The body of a robot goalkeeper's swinging figure, which footballs (215 mm, 0.43 kg) hit at 50 km/h. It must be light, as a motor throws it 102° to each side in under half a second.

Datum: the pivot on the body's back face; y up, z toward the shooter, mm.
- The pivot is 400 above the floor. At full swing the head must clear the floor by at least 50, yet stop a rolling ball. Upright, the top may be 1500 above the floor.
- Hub: 72 wide, round about the pivot, up to y 172; enters to z 7.
- Spine: 40 wide, y 20 to 935, z 7 to 22.
- Clamp: 72 × 76 at y 130, z 7 to 29.
- Seven cross ribs, 264 × 9, at y 220 to 850 in steps of 105, z 0 to 29.
- A thin back sheet and a front film are bonded on.

Yearly need: 200.

Closed-cell EVA foam is soft for ball and player, and light. At 200 a year it is routed from board: first the outline and the rounded front edge, then everything else from the back.

The outline is a capsule 1110 × 305 mm, centred on the pivot at its lower end. It stands 1358 mm high. At 102° its head is 80 mm off the floor, far less than a ball's 215 mm. Round ends have no corner to catch a ball or a person.

The board is 35 mm thick. A recess, a groove and slots take the hub, spine, clamp and cross ribs, with a little room for adhesive and cutter radii. Four pockets, 29 mm deep, remove foam beside the spine and leave a 6 mm front skin. Five of the cross ribs bridge the long pockets and back that skin. A rim about 17 mm wide stays beside the pockets.

The part in build123d (millimetres):

```python
"""Keeper body. z = 0 is its back."""

from build123d import *

FIGURE_L, FIGURE_W = 1110, 305
BODY_T = 35
BODY_BACK = -7
EDGE_R = 6
CELLS, CELL_DEEP, CELL_R = [((90, 112), (90, 186)), ((81, 535), (108, 600))], 29, 15  # middle and size of the right lightening pockets
HUB_W = 72
HUB_TIP = 172
HUB_R = 4
SPINE_W = 40
SPINE_H = 15
SPINE_FOOT = 20
SPINE_L = 915
CROSS_L = 264
CROSS_T = 9
CROSS_PLAY = 0.2
CROSS_Y = [220 + 105 * k for k in range(7)]
CLAMP_Y = 130
CLAMP_L = 76
GROOVE_W = SPINE_W + 0.3
GROOVE_L, GROOVE_R, CLAMP_POCKET = SPINE_L + 10, 5, (HUB_W + 2, CLAMP_L + 4)  # in the foam


def capsule(inset=0):
    with BuildSketch() as outline:
        with Locations((0, (FIGURE_L - FIGURE_W) / 2)):
            SlotOverall(FIGURE_L - 2 * inset, FIGURE_W - 2 * inset, rotation=90)
    return outline.sketch


def hub_outline(grow=0):
    with BuildSketch() as outline:
        Circle(HUB_W / 2 + grow)
        Rectangle(HUB_W + 2 * grow, HUB_TIP + grow, align=(Align.CENTER, Align.MIN))
        fillet(outline.vertices().group_by(Axis.Y)[-1], HUB_R + grow)
    return outline.sketch


with BuildPart() as body:
    extrude(capsule(), BODY_T)
    fillet(body.edges().group_by(Axis.Z)[-1], EDGE_R)
    extrude(hub_outline(1), -BODY_BACK, mode=Mode.SUBTRACT)  # the hub's recess
    with BuildSketch():  # the spine's groove
        with Locations((0, SPINE_FOOT + SPINE_L / 2)):
            RectangleRounded(GROOVE_W, GROOVE_L, GROOVE_R)
    extrude(amount=SPINE_H - BODY_BACK, mode=Mode.SUBTRACT)
    with BuildSketch():  # the clamp's pocket, the cross ribs' slots and the lightening pockets
        with Locations((0, CLAMP_Y)):
            RectangleRounded(*CLAMP_POCKET, GROOVE_R)
        with Locations(*[(0, y) for y in CROSS_Y]):
            SlotCenterToCenter(CROSS_L, CROSS_T + CROSS_PLAY)
        for (x, y), size in CELLS:
            with Locations((-x, y), (x, y)):
                RectangleRounded(*size, CELL_R)
    extrude(amount=CELL_DEEP, mode=Mode.SUBTRACT)

result = body.part
```
